Design the plate on which a welding robot's cast base stands. Below, it is welded to a 250 mm square tube with an 8 mm wall. Above, the base has a 340 mm square footprint and is held by four M16 bolts, 150 mm from both centre lines, which reach 20 mm below the plate's upper face. Two 10 mm pins must bring a replaced robot back to the same spot; the base has their holes at (128, 158) and (-128, -158) mm from the centre. The joint carries 180 kg and a tilting moment of 2 kN m. We need 600 a year, for indoor use.

Square to a side, the moment pulls on two bolts 300 mm from the other pair: 2,000 / 0.3 / 2 = 3.3 kN each. The robot turns, so the moment can also point at a corner, and one bolt then pulls against the one 424 mm away across the diagonal: 2,000 / 0.424 = 4.7 kN, which is still little for an M16. These bolts stand outside the tube, so the plate itself holds their threads. At 24 mm thick it takes the full 20 mm of each M16, and no nuts are needed underneath.

The plate is S235, laser-cut to the base's 340 mm square with 14 mm corners, then chamfered 0.5 mm on its lower edges, and drilled and tapped for the bolts. Welding pulls a plate out of flat, so the upper face is milled afterwards, and 24 mm is the finished thickness. The upper edges get their chamfer, and the pin holes are drilled and reamed, only after this cut.

The two pin holes are reamed 12 mm deep. They lie 407 mm apart, near opposite corners of the plate, which keeps the angular error small. A 150 mm hole in the middle vents the tube and saves 3.3 kg.

The model, in build123d:

```python
"""Pedestal top."""

import math
from dataclasses import dataclass
from build123d import *

EDGE_BREAK = 0.5
PITCH = {3: 0.5, 4: 0.7, 5: 0.8, 6: 1, 8: 1.25, 10: 1.5, 12: 1.75, 16: 2, 20: 1.5}  # M20 has a fine thread here
TAP_DRILL = {3: 2.5, 4: 3.3, 5: 4.2, 6: 5, 8: 6.8, 10: 8.5, 12: 10.2, 16: 14, 20: 18.5}
CLEARANCE = {3: 3.4, 4: 4.5, 5: 5.5, 6: 6.6, 8: 9, 10: 11, 12: 13.5, 16: 18}
COUNTERBORE = {3: 6.5, 4: 8, 5: 10, 6: 11, 8: 15, 10: 18, 12: 20}
WAYS = {"X": Vector(1, 0, 0), "Y": Vector(0, 1, 0), "Z": Vector(0, 0, 1)}


def point(axis, level, at=(0, 0)):
    """The point at `level` along an axis; `at` gives the two other coordinates, in the order x, y, z."""
    place = list(at)
    place.insert("XYZ".index(axis[-1]), level)
    return Vector(*place)


def way(axis):
    return WAYS[axis[-1]] * (-1 if axis[0] == "-" else 1)


def facing(axis, level, at=(0, 0)):
    """A place whose z looks along the axis."""
    return Plane(point(axis, level, at), x_dir=point(axis, 0, (1, 0)), z_dir=way(axis)).location


def across(axis, level):
    """The sketch plane square to an axis, with the two other coordinates as its own."""
    return {"X": Plane.YZ.offset(level), "Y": Plane.XZ.offset(-level), "Z": Plane.XY.offset(level)}[axis[-1]]


def grid(us, vs):
    return tuple((u, v) for u in us for v in vs)


def oblong(u0, u1, v0, v1, radius=0):
    return [(u0, v0, radius), (u1, v0, radius), (u1, v1, radius), (u0, v1, radius)]


def outline(corners, inset=0.0):
    """A face through corners (u, v, radius), counter-clockwise, drawn in by `inset` all round."""
    spots, turns = [Vector(c[0], c[1]) for c in corners], []
    for k, corner in enumerate(corners):
        a, b = (spots[k] - spots[k - 1]).normalized(), (spots[(k + 1) % len(spots)] - spots[k]).normalized()
        angle = math.atan2(a.cross(b).Z, a.dot(b))
        inward = (Vector(-a.Y, a.X) + Vector(-b.Y, b.X)).normalized()
        tip = spots[k] + inward * (inset / math.cos(angle / 2))
        radius = max(corner[2] - math.copysign(1, angle) * inset, 0.5) if len(corner) > 2 and corner[2] else 0
        leg, rise = radius * abs(math.tan(angle / 2)), math.copysign(radius / math.cos(angle / 2) - radius, angle)
        turns.append((tip - a * leg, tip + inward * rise, tip + b * leg))
    edges = []
    for k, (start, middle, end) in enumerate(turns):
        if (end - start).length > 1e-6:
            edges.append(Edge.make_three_point_arc(start, middle, end))
        if (turns[(k + 1) % len(turns)][0] - end).length > 1e-6:
            edges.append(Edge.make_line(end, turns[(k + 1) % len(turns)][0]))
    return Face(Wire(edges))


def prism(corners, axis, start, end, draft=0.0, edge=0.0, inset=0.0, mode=Mode.ADD):
    """Extrudes an outline along an axis. It narrows from start to end by `draft`, and `edge` rounds the far rim."""
    if not draft and not edge:
        return extrude(across(axis, start) * outline(corners, inset), end - start, dir=WAYS[axis], mode=mode)
    far = across(axis, end) * outline(corners, inset + abs(end - start) * math.tan(math.radians(draft)))
    solid = Solid.make_loft([(across(axis, start) * outline(corners, inset)).outer_wire(), far.outer_wire()], ruled=True)
    if edge:
        solid = solid.fillet(edge, solid.edges().filter_by_position(Axis((0, 0, 0), WAYS[axis]), end - 0.01, end + 0.01))
    return add(solid, mode=mode)


def turned(profile, axis="Z", at=(0, 0), mode=Mode.ADD):
    """Revolves a closed profile of corners (radius, level, fillet) about an axis."""
    centre, radial = point(axis, 0, at), point(axis, 0, (1, 0))
    plane = Plane(centre, x_dir=radial, z_dir=radial.cross(WAYS[axis]))
    return revolve(plane * outline(profile), Axis(centre, WAYS[axis]), mode=mode)


def bore(d, axis, start, end, at=(0, 0), lead=0.0):
    """Takes a cylinder out, with a lead-in chamfer at its start."""
    mouth = [(d / 2 + lead, start), (d / 2, start + math.copysign(lead, end - start))] if lead else [(d / 2, start)]
    return turned([(0, start), *mouth, (d / 2, end), (0, end)], axis, at, Mode.SUBTRACT)


@dataclass(frozen=True)
class Holes:
    """A pattern of holes whose mouths lie at `level` and look along `axis`."""

    axis: str
    level: float
    points: tuple
    size: float  # the screw's thread; of plain and reamed holes, the diameter
    depth: float
    kind: str = "clear"  # clear, tapped (blind), nut (tapped through), plain or reamed
    sunk: float = 0  # depth of a counterbore
    runout: float = 2.5  # pitches that a blind tapped hole is drilled past its thread

    @property
    def d(self):
        return CLEARANCE[self.size] if self.kind == "clear" else self.size

    @property
    def drilled(self):
        return self.depth + self.runout * PITCH[self.size] if self.kind == "tapped" else self.depth

    def places(self, below=None):
        """Where the screws' heads bear, or so far below the mouths."""
        drop = self.sunk if below is None else below
        return [facing(self.axis, self.level, at) * Pos(0, 0, -drop) for at in self.points]

    def threads(self):
        return [dict(male=False, d=self.size, pitch=PITCH[self.size], **{"from": tuple(a.position), "to": tuple(b.position)})
                for a, b in zip(self.places(0), self.places(self.depth))]


def drill(*patterns):
    for holes in patterns:
        profile = [(holes.d / 2, 0), (holes.d / 2, -holes.depth)]
        if holes.sunk:
            head = COUNTERBORE[holes.size] / 2
            profile[:1] = [(head, 0), (head, -holes.sunk), (holes.d / 2, -holes.sunk)]
        if holes.kind == "tapped":
            core = TAP_DRILL[holes.size] / 2
            profile += [(core, -holes.depth), (core, -holes.drilled), (0, -holes.drilled - 0.6 * core)]
        else:
            profile.append((0, -holes.depth - 0.3 * holes.d * (holes.kind == "reamed")))
        tool = Solid.revolve(Plane.XZ * outline([(0, 0), *profile]), 360, Axis.Z)
        with Locations(*holes.places(0)):
            add(tool, mode=Mode.SUBTRACT)


PEDESTAL_TOP_T = 24
PEDESTAL_VENT = 150
FOOT_SQUARE, FOOT_PITCH = 340, 300
FOOT_BOLTS = grid((-FOOT_PITCH / 2, FOOT_PITCH / 2), (-FOOT_PITCH / 2, FOOT_PITCH / 2))
PEDESTAL_TOP = oblong(-FOOT_SQUARE / 2, FOOT_SQUARE / 2, -FOOT_SQUARE / 2, FOOT_SQUARE / 2, 14)
PEDESTAL_TAPS = Holes("+Z", PEDESTAL_TOP_T, FOOT_BOLTS, 16, PEDESTAL_TOP_T, "nut")
PEDESTAL_DOWELS = Holes("+Z", PEDESTAL_TOP_T, ((128, 158), (-128, -158)), 10, 12, "reamed")  # a dowel places the base, and a diamond pin clocks it

with BuildPart() as plate:
    prism(PEDESTAL_TOP, "Z", 0, PEDESTAL_TOP_T)
    bore(PEDESTAL_VENT, "Z", 0, PEDESTAL_TOP_T)
    chamfer(plate.edges().filter_by(Plane.XY), EDGE_BREAK)
    drill(PEDESTAL_TAPS, PEDESTAL_DOWELS)

result = plate.part
```
